One side of a robot's wrist hangs in its fork on this piece, and a small drive shaft runs through it. Levels are along the bend axis from the wrist centre.

- Wrist: face at 50, with a 71 mm bore and six M4 threads on an 82.5 mm circle. An O-ring lies in a recess at the bore's mouth, 75 mm across and 1.15 mm deep, and keeps the grease in once the piece covers it.
- Fork: inner face at 60. Its opening is 91 mm, and the piece must go in through it.
- Fork bearing: 50 × 65 × 7, from 66 to 73, then a cap with a 59 mm hole.
- Shaft bearings: 12 × 24 × 6, at 46 to 52 and 68 to 74, each fitted from its own end, with a 15.5 mm spacer between them.
- Shaft seal: 26 mm outside, 7 wide, outermost.
- A belt pulley begins at 86.

The forearm's 92 N m peak roll torque, over 123.5 mm between the wrist's supports, and the weight of wrist and tool put 850 N on the fork bearing. Grease inside, dust outside. 400 needed yearly.

Strength isn't the issue: 850 N at 15.5 mm from the flange is 13 N m on a 54 mm neck, under 1 MPa. What counts is that the fork bearing, the shaft bearings and the pilot run true to each other. So it is one piece, turned and bored from C45, which also keeps a pressed bearing seat better than aluminium.

A 70.96 mm spigot centres it in the wrist. The flange is 90 mm across, to pass the 91 mm opening, and 4 mm thick, so that M4 cap heads stay 2 mm below the fork. Six 4.5 mm holes take them.

The journal is 50.02 mm for a light press in the inner ring, against a 54 mm shoulder. Beyond it the end drops to 48 mm, so the ring slides on freely.

Inside, two 23.99 mm seats face outwards from a 20 mm land that sets the bearings apart and clears the spacer. A 26 mm bore takes the seal. The piece ends at 83, 3 mm from the pulley, and is blackened.

The part in OpenSCAD (millimetres):

```openscad
// Trunnion.

$fn = 96;

eps = 0.01;

LEAD = 0.5;
SLIP = 0.04;
GRIP = 0.02;
FORK_BEARING = [50, 65, 7];
FORK_BEARING_AT = 66;
WRIST_SIDES = [-48, 50];
BEVEL_BACK = 46;
TRUNNION = 90;
TRUNNION_SPIGOT = 71;
TRUNNION_THICK = 4;
TRUNNION_END = 83;
SHAFT_BEARING = [12, 24, 6];
SHAFT_BEARINGS_AT = [BEVEL_BACK, 68];
SHAFT_SEAL = [15, 26, 7];
TRUNNION_SCREWS = 6;
TRUNNION_SCREW_CIRCLE = 82.5;
TRUNNION_SCREW_FIRST = 30;
TRUNNION_SCREW_CLEAR = 4.5;

module circle_of(count, diameter, first = 0) {
    for (k = [0 : count - 1])
        rotate([0, 0, first + k * 360 / count])
            translate([diameter / 2, 0, 0])
                children();
}

// Levels from the wrist centre.
module trunnion_section() {
    face = WRIST_SIDES[1];
    spigot = (TRUNNION_SPIGOT - SLIP) / 2;
    seat = (SHAFT_BEARING[1] - GRIP / 2) / 2;
    journal = (FORK_BEARING[0] + GRIP) / 2;
    seal = SHAFT_SEAL[1] / 2;
    first = SHAFT_BEARINGS_AT[0];
    second = SHAFT_BEARINGS_AT[1];
    end = FORK_BEARING_AT + FORK_BEARING[2] + 1;
    seal_floor = TRUNNION_END - SHAFT_SEAL[2] - 0.5;

    outside = [
        [spigot - LEAD, first],
        [spigot, first + LEAD],
        [spigot, face],
        [TRUNNION / 2, face],
        [TRUNNION / 2, face + TRUNNION_THICK],
        [journal + 2, face + TRUNNION_THICK],
        [journal + 2, FORK_BEARING_AT],
        [journal, FORK_BEARING_AT],
        [journal, end],
        [journal - 1, end + 2],
        [journal - 1, TRUNNION_END]
    ];
    inside = [
        [seal + LEAD, TRUNNION_END],
        [seal, TRUNNION_END - LEAD],
        [seal, seal_floor],
        [seat, seal_floor],
        [seat, second],
        [seat - 2, second],
        [seat - 2, first + SHAFT_BEARING[2]],
        [seat, first + SHAFT_BEARING[2]],
        [seat, first + LEAD],
        [seat + LEAD, first]
    ];
    polygon(concat(outside, inside));
}

difference() {
    rotate_extrude($fn = 192)
        trunnion_section();

    translate([0, 0, WRIST_SIDES[1] - eps])
        circle_of(TRUNNION_SCREWS, TRUNNION_SCREW_CIRCLE, TRUNNION_SCREW_FIRST)
            cylinder(d = TRUNNION_SCREW_CLEAR, h = TRUNNION_THICK + 2 * eps);
}
```
